Needed: the rear end of a servo motor's housing, which carries the small shaft bearing and the encoder. The datum is the housing's rear face; plus is rearward.

- Housing: bore 74 mm, outline 79 mm across flats with lobes at the corners. Four M4 cap screws at (35.5, 21.8) and its quarter turns; heads 7 mm across and 4 mm high, not above the rear face.
- Bearing: 32 mm outside, 9 mm wide, from −8 to +1. Its outer ring must slide. A wave washer behind it needs 2 mm and pushes with 48 N.
- Shaft: 12 mm behind the bearing.
- Encoder base: centred in a 24 mm register, held by two M3 screws on a 57 mm circle, at (0, 28.5) and (0, −28.5).
- Encoder cover: seals on the rear face; four M3 screws at (21.3, 34.6) and its quarter turns.
- Winding connections fill the space between radii 20.5 and 37 mm ahead of −3.
- 110 N radial, about 95 °C, 20,000 a year.

The bearing lies mostly inside the housing, so the bracket can be thin: 7 mm, with a boss that reaches 8 mm forward round the bearing. It is die cast in A380, then turned from both sides so that spigot, bearing pocket and encoder register run true to each other.

The spigot is 73.98 mm across and only 2.5 mm long, which keeps it clear of the winding's connections. Between spigot and boss the casting is cored to a 3.5 mm web with six ribs.

The pocket is 32.02 mm across, so the ring slides. Its floor at +3 leaves the washer 2 mm. A 13 mm hole passes the shaft with 0.5 mm all round.

At the four M4 screws the body is notched down to ears 3 mm thick. A 4 mm head then ends level with the rear face, and the encoder cover can pass over it. The notches open to the rear, along the die's draw, so they need no slides.

CAD program (build123d, mm):

```python
"""Rear bracket."""

import functools
from math import cos, radians, sin, sqrt, tan
from build123d import *

BODY, LOBE_R, LOBE_SIDE, FLUTE_R = 79, 4, 21.8, 10
LOBE_OUT = BODY / 2 - LOBE_R
TIE_HOLES = [(LOBE_OUT, LOBE_SIDE), (-LOBE_SIDE, LOBE_OUT), (-LOBE_OUT, -LOBE_SIDE), (LOBE_SIDE, -LOBE_OUT)]
FREE_LOBES = [(y, x) for x, y in TIE_HOLES]
COVER_HOLES = [(x * 0.975, y * 0.975) for x, y in FREE_LOBES]
CLEAR = {2: 2.4, 2.2: 2.5, 3: 3.4, 4: 4.5}  # clearance holes
LEAD_IN = 0.4
SLIP = 0.02  # play of a register (H7/g6), off the spigot
STOCK, CAST_OUT, CAST_IN, CAST_ROOT = 0.5, 1.5, 3, 0.8  # die castings: machining stock, draft outside and inside, fillet
SPIGOT_L, SPIGOT_BORE = 2.5, 70
SCREW_BOSS_D = 7.5
CAST_RIB = 2.5
HOUSING_AT, HOUSING_L = 11, 96
BRACKET_AT, BRACKET_T, BRACKET_INSET, EAR_T, NOTCH_R = HOUSING_AT + HOUSING_L, 7, 0.3, 3, 4
BRACKET_WEB, REAR_BOSS_D, SHAFT_HOLE_D = 3.5, 39, 13
REGISTER_D, REGISTER_DEPTH = 24, 1.5
BASE_PCD, BASE_ANGLES = 57, (90, 270)
REAR_BEARING, REAR_AT = (15, 32, 9, 20.4), 99
WAVE_ROOM = 2
REAR_END = REAR_AT + REAR_BEARING[2]
STATOR_D = 74


def polar(r, angle):
    return r * cos(radians(angle)), r * sin(radians(angle))


def slope(angle):
    return tan(radians(angle))


def outline(corners):
    """A face from corners (x, y) or (x, y, radius)."""
    if sum(a[0] * b[1] - a[1] * b[0] for a, b in zip(corners, [*corners[1:], corners[0]])) < 0:
        corners = corners[::-1]
    with BuildSketch() as sketch:
        with BuildLine():
            Polyline(*[c[:2] for c in corners], close=True)
        make_face()
        for x, y, radius in (c for c in corners if len(c) > 2):
            fillet(sketch.vertices().sort_by_distance((x, y, 0))[0], radius)
    return sketch.face()


def half_section(corners):
    """Corners (r, z), to be revolved about Z."""
    return Plane.XZ * outline(corners)


def tapered(face, z0, z1, draft):
    """A face of the XY plane drawn from z0 to z1, narrowing by the draft."""
    face = face if (face.normal_at().Z > 0) == (z1 > z0) else -face
    return Solid.extrude_taper(Pos(0, 0, z0) * face, (0, 0, z1 - z0), draft)


def pin(d, z0, z1, draft):
    """A round boss or core pin: d across at z0, narrowing toward z1."""
    return Solid.make_cone(d / 2, d / 2 - abs(z1 - z0) * slope(draft), abs(z1 - z0), Plane((0, 0, z0), z_dir=(0, 0, z1 - z0)))


def rod(d, z0, z1):
    return Solid.make_cylinder(d / 2, abs(z1 - z0), Plane.XY.offset(min(z0, z1)))


def block_face(x0, x1, y0, y1, radius):
    return outline([(x0, y0, radius), (x1, y0, radius), (x1, y1, radius), (x0, y1, radius)])


def flute_centre():
    return (LOBE_OUT + LOBE_SIDE) / 2 + sqrt(((FLUTE_R + LOBE_R) ** 2 - (LOBE_OUT - LOBE_SIDE) ** 2 / 2) / 2)


def body_outline(inset=0):
    """The outline that housing, bracket and encoder cover share."""
    lobe, flute, half = Vector(LOBE_OUT, LOBE_SIDE), Vector(1, 1) * flute_centre(), BODY / 2 - inset
    x, y, _ = lobe + (flute - lobe).normalized() * (LOBE_R - inset)
    with BuildLine() as corner:
        Line((half, -LOBE_SIDE), (half, LOBE_SIDE))
        RadiusArc((half, LOBE_SIDE), (x, y), inset - LOBE_R)
        RadiusArc((x, y), (y, x), FLUTE_R + inset)
        RadiusArc((y, x), (LOBE_SIDE, half), inset - LOBE_R)
    return Face(Wire([edge.rotate(Axis.Z, 90 * k) for k in range(4) for edge in corner.edges()]))


REAR_SPIGOT_D = STATOR_D - SLIP


def cast_rib(r0, r1, z0, z1):
    return tapered(block_face(r0, r1, -CAST_RIB / 2 - 0.4, CAST_RIB / 2 + 0.4, 1), z0, z1, CAST_IN)


BASE_HOLES = [polar(BASE_PCD / 2, a) for a in BASE_ANGLES]
BOSS_END, POCKET_FLOOR = REAR_AT - BRACKET_AT, REAR_END + WAVE_ROOM - BRACKET_AT
POCKET_R = REAR_BEARING[1] / 2 + 0.01  # the outer ring slides
BRACKET_FRONT = [(BODY * 0.6, 0), (REAR_SPIGOT_D / 2, 0), (REAR_SPIGOT_D / 2, LEAD_IN - SPIGOT_L), (REAR_SPIGOT_D / 2 - LEAD_IN, -SPIGOT_L),
                 (SPIGOT_BORE / 2 - 1, -SPIGOT_L)]
BRACKET_BORE = [(POCKET_R + LEAD_IN, BOSS_END), (POCKET_R, BOSS_END + LEAD_IN), (POCKET_R, POCKET_FLOOR), (SHAFT_HOLE_D / 2, POCKET_FLOOR),
                (SHAFT_HOLE_D / 2, BRACKET_T - REGISTER_DEPTH)]
BRACKET_REGISTER = [(REGISTER_D / 2 + LEAD_IN, BRACKET_T), (REGISTER_D / 2, BRACKET_T - LEAD_IN), (REGISTER_D / 2, BRACKET_T - REGISTER_DEPTH)]


@functools.cache
def bracket_casting():
    top, nose, floor, lean = BRACKET_T + STOCK, -SPIGOT_L - STOCK, BRACKET_T - BRACKET_WEB, slope(CAST_IN)
    seat, hole = POCKET_R - 0.3, SHAFT_HOLE_D / 2 - STOCK
    with BuildPart() as casting:
        add(tapered(body_outline(BRACKET_INSET), -STOCK, top, CAST_OUT))
        add(pin(STATOR_D + 2 * STOCK, -STOCK, nose, CAST_IN))
        add(rod(SPIGOT_BORE - 4, 0, BOSS_END))
        # pocket between bearing boss and spigot
        fall = (floor - BOSS_END) * lean
        revolve(half_section([(REAR_BOSS_D / 2 - fall, BOSS_END), (REAR_BOSS_D / 2, floor, 1.5),
                              (SPIGOT_BORE / 2 - fall, floor, 1.5), (SPIGOT_BORE / 2 + 0.2, BOSS_END)]), Axis.Z, mode=Mode.SUBTRACT)
        with PolarLocations(0, 6, BASE_ANGLES[0]):
            add(cast_rib(REAR_BOSS_D / 2 - 2, SPIGOT_BORE / 2 + 1, floor + 1, -1))
        with Locations(*BASE_HOLES):
            add(pin(SCREW_BOSS_D, floor + 1, -1.5, CAST_IN + 2))
        fillet([edge for face in casting.faces().filter_by(Axis.Z).filter_by_position(Axis.Z, floor - 0.1, floor + 0.1) for edge in face.edges()], CAST_ROOT)
        # open notches for the heads of the four screws
        notch = block_face(LOBE_OUT - NOTCH_R - 0.3, BODY, LOBE_SIDE - NOTCH_R - 0.3, BODY / 2 - 8, NOTCH_R + 0.3)
        with PolarLocations(0, 4):
            add(tapered(notch, top, EAR_T, CAST_IN + 1), mode=Mode.SUBTRACT)
        revolve(half_section([(0, BOSS_END), (seat, BOSS_END), (seat - fall * 0.8, POCKET_FLOOR - STOCK), (hole + 0.3, POCKET_FLOOR - STOCK),
                              (hole, top - REGISTER_DEPTH), (REGISTER_D / 2 - STOCK - 0.2, top - REGISTER_DEPTH), (REGISTER_D / 2 - STOCK, top), (0, top)]),
                Axis.Z, mode=Mode.SUBTRACT)
    return casting.part


with BuildPart() as bracket:
    add(bracket_casting())
    rim, front, rear = BRACKET_FRONT[0][0], BOSS_END - 1, BRACKET_T + 1
    revolve(half_section([(0, front), (rim, front), *BRACKET_FRONT, (BRACKET_FRONT[-1][0], BOSS_END), *BRACKET_BORE, *BRACKET_REGISTER[::-1],
                          (rim, BRACKET_T), (rim, rear), (0, rear)]), Axis.Z, mode=Mode.SUBTRACT)
    with Locations(*TIE_HOLES):
        add(rod(CLEAR[4], 0, BRACKET_T), mode=Mode.SUBTRACT)
    with Locations(*COVER_HOLES, *BASE_HOLES):
        add(rod(3, -SPIGOT_L, BRACKET_T), mode=Mode.SUBTRACT)

result = bracket.part
```
